A 6.2 kg battery, 300 mm long, 106 mm wide and 134 mm high, is lowered into a welded aluminium tub. Something must stop it from sliding lengthwise when the vehicle drops off an edge; allow 5 g, or about 300 N. One stop sits at each end, so we need 40 a year.

Measured from the battery's middle, its end face is at 150 mm and the tub wall's inner face at 173 mm. The wall is 3 mm sheet. A foam pad, 3 mm thick when free, goes between stop and battery and should be squeezed to 2 mm. Centre the stop on the end face, 70.5 mm above the tub's inner floor. The battery must still go straight down past it. The tub is coated after all welding.

The stop has to bridge 21 mm: 173 less 150, less 2 mm of squeezed foam. A solid block would do it with needless weight. I fold a channel from 2 mm 5052-H32, 40 mm wide, 60 mm high and 21 mm deep, and weld the ends of its legs to the tub's wall.

Under 300 N the two legs carry 300 / (2 × 2 × 60) = 1.3 MPa. The back spans 36 mm between them and bends with 300 × 36 / 8 over a section modulus of 40 mm³, which is 34 MPa.

The inner bend radius is 2 mm, so a 32 mm wide flat remains on the back for the foam pad. The channel runs vertically, so its back is smooth from top to bottom where the battery slides down past it.

CAD program (FreeCAD, mm):

```python
"""Battery stop. A channel whose legs are welded to the tub's wall; the origin lies on its back. Its height runs along y, and z points to the wall."""

import FreeCAD as App
import Part
from FreeCAD import Vector

SHEET = 3  # hull sheet
TUB_X = 176
BATTERY = (300, 106, 134)
BUFFER_W = 40
BUFFER_H = 60
BUFFER_T = 2
BUFFER_GAP = 2


def rounded_block(half, bottom, r):
    """A block as high as the stop, with its two long bottom edges rounded."""
    block = Part.makeBox(2 * half, BUFFER_H, BUFFER_DEEP, Vector(-half, -BUFFER_H / 2, bottom))
    edges = [e for e in block.Edges if abs(e.CenterOfMass.y) < 1e-6 and abs(e.CenterOfMass.z - bottom) < 1e-6]
    return block.makeFillet(r, edges)


BUFFER_DEEP = TUB_X - SHEET - BATTERY[0] / 2 - BUFFER_GAP

half = BUFFER_W / 2
outside = rounded_block(half, 0, 2 * BUFFER_T)
inside = rounded_block(half - BUFFER_T, BUFFER_T, BUFFER_T)
stop = outside.cut(inside)

result = stop
Part.show(result)
```
